In a power cut the owner opens an irrigation valve by letting water out of its control chamber. This part is the tap for that. Depths are from the face of its boss.

- Boss: M8 x 1 thread, 16 mm deep, open to the chamber; counterbore 12 mm across and 1.2 mm deep at the mouth.
- Seal: an 8 x 1.5 mm O-ring in the counterbore.
- Pressure: 10.3 bar, which pushes outward with up to 1.03 x 113 mm² = 116 N.
- It must vent within one or two turns while still held by its thread, and faster than the chamber refills through 0.5 mm².
- Turned by wet fingers, or by a screwdriver if stiff.
- Outdoors for years; 20,000 a year.

Fingers need a large head and the seal a flat one, so the screw has a 13.5 mm head, 6 mm high, whose underside covers the 12 mm counterbore. It closes the O-ring's space to 1.2 mm, a 20 % squeeze. A diamond knurl gives grip, and a 1.5 mm slot takes the screwdriver.

Water comes up a 2.5 mm bore in the shank and out through a 1.5 mm cross hole, 2 mm under the head. The hole opens on both sides, 3.5 mm² in all, seven times the refill opening. It comes out in a 6.6 mm relief, so the thread doesn't cover it.

One turn lifts the head 1 mm. The O-ring is squeezed by only 0.3 mm, so it comes free, and nearly all of the 8 mm of thread still holds.

It is turned from C360 brass bar, then slotted and cross drilled.

The part in FreeCAD (millimetres):

```python
"""Bleed screw."""

import FreeCAD as App
import Part
from FreeCAD import Vector

STUD_D = 8
STUD_RELIEF_D = 6.6
STUD_CHAMFER = 0.8
SLOT_W = 1.5  # width and depth of the screwdriver slot
KNOB_D = 13.5
KNOB_H = 6
CHAMFER = 0.5
KNURL_TEETH, KNURL_ANGLE, KNURL_DEPTH = 30, 30, 0.3
BLEED_L, BLEED_NECK_L, BLEED_RELIEF_L, VENT_D, CROSS_D = 11, 1, 2, 2.5, 1.5

X, Y, Z = Vector(1, 0, 0), Vector(0, 1, 0), Vector(0, 0, 1)

knob, stud, relief, c = KNOB_D / 2, STUD_D / 2, STUD_RELIEF_D / 2, STUD_CHAMFER
profile = [
    (0, KNOB_H),
    (knob - CHAMFER, KNOB_H),
    (knob, KNOB_H - CHAMFER),
    (knob, 0),
    (stud, 0),
    (stud, -BLEED_NECK_L),
    (relief, -BLEED_NECK_L),
    (relief, -BLEED_NECK_L - BLEED_RELIEF_L),
    (stud, -BLEED_NECK_L - BLEED_RELIEF_L),
    (stud, c - BLEED_L),
    (stud - c, -BLEED_L),
    (0, -BLEED_L),
]
points = [Vector(0, r, z) for r, z in profile]
screw = Part.Face(Part.makePolygon(points + points[:1])).revolve(Vector(), Z, 360)

for hand in (1, -1):  # diamond knurl
    groove = Part.makeBox(
        2 * KNURL_DEPTH, 2 * KNURL_DEPTH, 1.5 * KNOB_H, Vector(0, 0, -0.75 * KNOB_H)
    )
    groove.rotate(Vector(), Z, -45)
    groove.rotate(Vector(), X, hand * KNURL_ANGLE)
    groove.translate(Vector(knob - KNURL_DEPTH, 0, KNOB_H / 2))
    grooves = [groove.rotated(Vector(), Z, i * 360 / KNURL_TEETH) for i in range(KNURL_TEETH)]
    screw = screw.cut(grooves)

vent = Part.makeCylinder(VENT_D / 2, BLEED_L, Vector(0, 0, -BLEED_NECK_L), -Z)
cross = Part.makeCylinder(
    CROSS_D / 2, 2 * KNOB_D, Vector(0, -KNOB_D, -BLEED_NECK_L - BLEED_RELIEF_L / 2), Y
)
slot = Part.makeBox(2 * KNOB_D, SLOT_W, SLOT_W, Vector(-KNOB_D, -SLOT_W / 2, KNOB_H - SLOT_W))

result = screw.cut(vent).cut(cross).cut(slot).removeSplitter()
Part.show(result)
```
